- Shields the wiring behind a ball machine's power panel (230 V, and 12 V at 20 A) from loose balls and from the drives.
- Datum: a gearmotor's end face is y 0, the steel deck's underside z 0; x across, y rearward.
- It hangs under the deck on M4 threads at (±76, 21).
- Behind it is the plastic shell, inner face at y 49 at the deck and leaning out to y 56 at z -139.
- The panel in that shell is 98 wide and reaches from z -120 to -22. Its fittings stand 27 mm in.
- Frame uprights begin at x ±89.
- The mains lead leaves on the -x side through an M12 gland at (y 39, z -119).
- The 12 V wiring leaves forward through a 26 x 12 mm snap-in socket at (x -42, z -42), its mouth toward the panel.
- The box must be earthed. 2,400 a year.

The deck closes the top and the shell the back, so the box needs only a front, two sides and a bottom. One blank of 1.5 mm DC01 steel gives all four, laser cut and bent.

It is 124 mm wide, which covers the panel. The front stands at y 4, just clear of the gearmotor. The bottom at z -139 lies below both panel and gland. The sides follow the shell's lean at a distance of about 2 mm, so the shell can be lowered past them.

Two lips at the top turn outward for the screws and end 5 mm short of the uprights. The seams at the bottom stay open by 2.8 mm, and the front and sides end 3.5 mm below the deck. That makes bending easy and is too narrow for a finger, so nothing is welded.

The box is powder coated with its lips masked. Bare steel then meets the screws, and they earth it to the deck.

The model, in CadQuery:

```python
"""Mains box. A front, two sides and a bottom; the deck is its top, and the shell with the panel its back.

Drawn where it sits in the machine: the brief's datum lies at y 105, z 387 here.
"""

from math import radians, tan
import cadquery as cq

WALL, BODY_WALL = 3, 3.3
WAIST_Z = 443
WAIST_BACK = 154
BODY_LEAN = 3
WELL_Z = 395
SHEET = 2
WELL_PAD = 3
DECK_TOP = WELL_Z - WALL - WELL_PAD
DECK_Z = DECK_TOP - SHEET
CLEAR = {3: 3.4, 4: 4.5, 5: 5.5, 6: 6.6}
PANEL_T = 1.5
BOX_X, BOX_FRONT, BOX_Z, BOX_GAP, BOX_LIP, BOX_LIP_YS = 62, 109, 248, 2, 22, (115, 137)
BOX_SCREWS = [(side * 76, sum(BOX_LIP_YS) / 2) for side in (-1, 1)]
GLAND_AT, GLAND_D, HARNESS_AT, HARNESS_CUT = (144, 268), 12, (-42, 345), (26, 12)


def slope(angle):
    return tan(radians(angle))


def body_back(z):
    return WAIST_BACK + (WAIST_Z - z) * slope(BODY_LEAN)


def block(start, end, edges, radius):
    """A box between two opposite corners, with the selected edges rounded."""
    size = [b - a for a, b in zip(start, end)]
    return cq.Workplane("XY", origin=start).box(*size, centered=False).edges(edges).fillet(radius)


t = PANEL_T
x, y, lip, low, high = BOX_X - t / 2, BOX_FRONT + t / 2, DECK_Z - t / 2, BOX_Z + 2 * t + 0.5, DECK_Z - 2 * t - 0.5
back = lambda z: round(body_back(z) - BODY_WALL - BOX_GAP)

# Sheets are bent to an inside radius t
front = block((-BOX_X, BOX_FRONT, low), (BOX_X, y + 5, high), "|Z and <Y", 2 * t).cut(
    block((-BOX_X + t, BOX_FRONT + t, low), (BOX_X - t, y + 5, high), "|Z and <Y", t)
)

bottom_x = BOX_X + BOX_Z - low
bottom = block((-bottom_x, BOX_FRONT, BOX_Z), (bottom_x, back(BOX_Z), low + 5), "|X and <Y and <Z", 2 * t).cut(
    block((-bottom_x, BOX_FRONT + t, BOX_Z + t), (bottom_x, back(BOX_Z), low + 5), "|X and <Y and <Z", t)
)

wall = (
    cq.Workplane("YZ", origin=(BOX_X - t, 0, 0))
    .polyline([(y + 5, low), (back(low), low), (back(high), high), (y + 5, high)])
    .close()
    .extrude(t)
)
flange = block(
    (BOX_X - t, BOX_LIP_YS[0], high), (BOX_X + BOX_LIP, BOX_LIP_YS[1], DECK_Z), "|Y and <X and >Z", 2 * t
).cut(
    block((BOX_X, BOX_LIP_YS[0], high), (BOX_X + BOX_LIP, BOX_LIP_YS[1], DECK_Z - t), "|Y and <X and >Z", t)
)
side = wall.union(flange)

harness = (
    cq.Workplane("XZ", origin=(0, y, 0))
    .moveTo(*HARNESS_AT)
    .rect(HARNESS_CUT[0] + 0.3, HARNESS_CUT[1] + 0.3)
    .extrude(t, both=True)
)
screws = (
    cq.Workplane("XY", origin=(0, 0, lip))
    .pushPoints(BOX_SCREWS)
    .circle(CLEAR[4] / 2)
    .extrude(t, both=True)
)
gland = (
    cq.Workplane("YZ", origin=(-x, 0, 0))
    .moveTo(*GLAND_AT)
    .circle((GLAND_D + 0.3) / 2)
    .extrude(t, both=True)
)

result = (
    front.union(bottom)
    .union(side)
    .union(side.mirror("YZ"))
    .cut(harness)
    .cut(screws)
    .cut(gland)
)
```
